- Right-hand post of a glue robot's bridge. The left post mirrors it and carries a harness in a channel about 40 x 15 mm; both share one section.
- Datum: middle of the foot's inner face; x outward, y rearward, z up.
- Base side: M6 at y ±32, z 26 and 98; 4 mm dowels at (y -29, z 44) and (29, 80).
- Beam and its back: M4 at y -34, -5, 8, 41, z 344 and 426; beam dowels, 4 mm, at y -25.5, same heights. Sleeves carry the screws at y -5 and 8 across the channel.
- Channel cover 64 x 3, flush: M3 at y ±24, z 125 and 325. Top cap: M3 at x 14, y ±24, z 430.
- Beam cover, front: M3 at x 18, z 371 and 399. Lamp tie, rear: M4 at x 14, z 262 and 282.
- Left post's accessories: M4 outside, y 0, z 157, 217, 293.
- Blow: 1.5 kN outward at y -40, z 359, shared by both posts.
- 400 a year.

One die serves both posts, so I extrude 6063 to 25 x 96 mm and saw it 430 long. The channel, 42 wide and 18 deep, opens inward behind a 3 mm recess for the cover. Solid ribs 16.5 wide flank it and take the M6 bolts; hollows beyond them save metal and leave 4 mm walls for the threads.

The blow sets the section. Half of 1.5 kN acts 261 mm above the upper bolts, or 196 N m. The two ribs alone, 22 deep and less their bolt holes, have 1,597 mm³, so 123 MPa against a yield of about 170. The beam holds the top, which lowers it, but the front rib takes more than half, so the blow is to be tested.

The base dowels are pressed in. For the beam's dowels there is a round hole above and a slot below that points at it, all milled in one set-up. Other holes come from a jig. The accessory threads stay empty on this side, and two more M3 threads in the front take only plain screws.

The part in build123d (millimetres):

```python
"""Right column. Two ribs take the bolts; the cable channel between them opens toward the table."""

from build123d import *

RIGHT = (1, 0, 0)
LEFT = (-1, 0, 0)
BACK = (0, 1, 0)
FRONT = (0, -1, 0)
DOWN = (0, 0, -1)
SIDES = (-1, 1)
CUT = Mode.SUBTRACT
PITCH = {2: 0.4, 3: 0.5, 4: 0.7, 5: 0.8, 6: 1, 8: 1.25}
CLEARANCE = {2: 2.4, 3: 3.4, 4: 4.5, 5: 5.5, 6: 6.6, 8: 9}
DOWEL_SEAT = {3: 2.98, 4: 3.98, 6: 5.98}  # reamed for an ISO 2338 dowel's press fit
DOWEL_FIT = {3: 3.03, 4: 4.03, 6: 6.03}  # and for its slip fit
DOWEL_FLOAT = 2  # the slot for the second dowel of a pair is this much longer than wide
DIE_R = 0.5  # corners of extruded sections
FOOT_H = 20
BASE_W = 400
SLOT_ZS = (26, 98)
COLUMN_T, COLUMN_D, COLUMN_H, COLUMN_Y, COLUMN_BOLT_Y = 25, 96, 430, 414, 32
COLUMN_WALL = 4
COLUMN_CHANNEL = 42
COLUMN_VOID_Y = 37.5
COLUMN_DOWELS = [(-29, 44), (29, 80)]
DOWEL_PRESSED = 7
SPIGOT_SEAT = 5.2
COLUMN_RIB_Y, COLUMN_MID_X, COLUMN_FRONT_SCREWS = 24, 14, (418, 77)
COLUMN_COVER_W = 66
COLUMN_COVER_T = 3
COLUMN_COVER_SCREW_ZS = (125, 325)
HOLDER_SCREW_ZS, AIR_SCREW_ZS = (217, 293), (157, 127)
BEAM_Z = 405
BEAM_BED_Y, BEAM_DOWEL_W = 396, 7.5
BEAM_SCREW_V = 41
BEAM_SCREW_WS = (16, -13)
BEAM_BACK_SCREW_WS = (-26, -59)
BEAM_COVER_SCREWS = (436, 28)
LAMP_AT = (0, 404.5, 206)
LAMP_HANGER_Z = 86
BAR_Z = LAMP_AT[2] + LAMP_HANGER_Z
TIE_SCREWS = (2 * COLUMN_MID_X, 20)


def about(size, middle=0):
    """The two ends of a size that lies about its middle."""
    return middle - size / 2, middle + size / 2


def at_x(x, points):
    return [(x, y, z) for y, z in points]


def at_z(z, points):
    return [(x, y, z) for x, y in points]


def toward(point, way):
    return Location(Plane(point, z_dir=way))


def patch(xs, ys, mode=Mode.ADD, radius=0):
    """A rectangle of a sketch, between two x and two y."""
    with Locations((sum(xs) / 2, sum(ys) / 2)):
        size = abs(xs[1] - xs[0]), abs(ys[1] - ys[0])
        RectangleRounded(*size, radius, mode=mode) if radius else Rectangle(*size, mode=mode)


def rod(points, way, d, length, mode=Mode.ADD):
    with Locations(*[toward(p, way) for p in points]):
        Cylinder(d / 2, length, align=(Align.CENTER, Align.CENTER, Align.MIN), mode=mode)


def drill(points, way, d, depth):
    rod(points, way, d, depth, CUT)


def clear(points, way, size, depth):
    drill(points, way, CLEARANCE[size], depth)


def tap_through(points, way, size, depth):
    drill(points, way, size, depth)


def tap_blind(points, way, size, depth, pitch=None):
    pitch = pitch or PITCH[size]
    drill(points, way, size, depth)
    drill(points, way, size - pitch, depth + 2 * pitch)


def ream_blind(points, way, d, depth):
    drill(points, way, d, depth)
    drill(points, way, round(d - 0.2, 1), depth + 1)


def hole_and_slot(hole, slot, way, size, depth):
    """For a pair of dowels: the reamed hole locates, and the slot, which points at it, only clocks"""
    ream_blind([hole], way, DOWEL_FIT[size], depth)
    with BuildSketch(Plane(slot, Vector(hole) - Vector(slot), way)) as outline:
        SlotCenterToCenter(DOWEL_FLOAT, DOWEL_FIT[size])
    extrude(outline.sketch, depth, mode=CUT)


def ease(section):
    """Rounds the sharp corners of a section, as its extrusion die does."""
    def sharp(corner):
        ways = [e.tangent_at(end) for e in section.edges() for end in (0, 1) if (e @ end - Vector(corner)).length < 1e-5]
        return len(ways) == 2 and abs(ways[0].dot(ways[1])) < 0.95
    fillet([v for v in section.vertices() if sharp(v)], DIE_R)


def column_bolts():
    return [(side * COLUMN_BOLT_Y, z) for side in SIDES for z in SLOT_ZS]


def beam_screws():
    """The screws of the beam and its back, in the column's y and z."""
    return [(BEAM_BED_Y - w - COLUMN_Y, BEAM_Z - FOOT_H + side * BEAM_SCREW_V) for w in BEAM_SCREW_WS + BEAM_BACK_SCREW_WS for side in SIDES]


def spacer_places():
    """The beam screws that cross the cable channel."""
    return [(y, z) for y, z in beam_screws() if abs(y) < COLUMN_CHANNEL / 2]


def column_cover_screws():
    return [(side * COLUMN_RIB_Y, z) for side in SIDES for z in COLUMN_COVER_SCREW_ZS]


def column_cap_screws():
    return [(COLUMN_MID_X, side * COLUMN_RIB_Y) for side in SIDES]


inner = COLUMN_T - COLUMN_WALL
with BuildPart() as column:
    with BuildSketch() as section:
        patch((0, COLUMN_T), about(COLUMN_D))
        fillet(section.vertices().group_by(Axis.X)[-1], 2)
        patch((0, inner), about(COLUMN_CHANNEL), CUT)
        patch((0, COLUMN_COVER_T), about(COLUMN_COVER_W), CUT)
        for side in SIDES:
            patch((COLUMN_COVER_T + COLUMN_WALL, inner), (side * COLUMN_VOID_Y, side * (COLUMN_D / 2 - COLUMN_WALL)), CUT)
        ease(section)
    extrude(amount=COLUMN_H)
    clear(at_x(0, column_bolts()), RIGHT, 6, COLUMN_T)
    clear(at_x(0, beam_screws()), RIGHT, 4, COLUMN_T)
    drill(at_x(inner, spacer_places()), RIGHT, SPIGOT_SEAT, COLUMN_WALL)
    ream_blind(at_x(COLUMN_COVER_T, COLUMN_DOWELS), RIGHT, DOWEL_SEAT[4], DOWEL_PRESSED + 1)
    low, high = [(COLUMN_COVER_T, BEAM_BED_Y - BEAM_DOWEL_W - COLUMN_Y, z) for z in about(2 * BEAM_SCREW_V, BEAM_Z - FOOT_H)]
    hole_and_slot(high, low, RIGHT, 4, DOWEL_PRESSED)
    tap_through([(COLUMN_T, 0, z) for z in (*HOLDER_SCREW_ZS, AIR_SCREW_ZS[0])], LEFT, 4, COLUMN_WALL)
    for across, apart in (BEAM_COVER_SCREWS, COLUMN_FRONT_SCREWS):
        tap_through([((across - BASE_W) / 2, -COLUMN_D / 2, z) for z in about(apart, BEAM_Z - FOOT_H)], BACK, 3, COLUMN_WALL)
    tap_through([(COLUMN_MID_X, COLUMN_D / 2, z) for z in about(TIE_SCREWS[1], BAR_Z - FOOT_H)], FRONT, 4, COLUMN_WALL)
    tap_blind(at_x(COLUMN_COVER_T, column_cover_screws()), RIGHT, 3, 7)
    tap_blind(at_z(COLUMN_H, column_cap_screws()), DOWN, 3, 8)

result = column.part
```
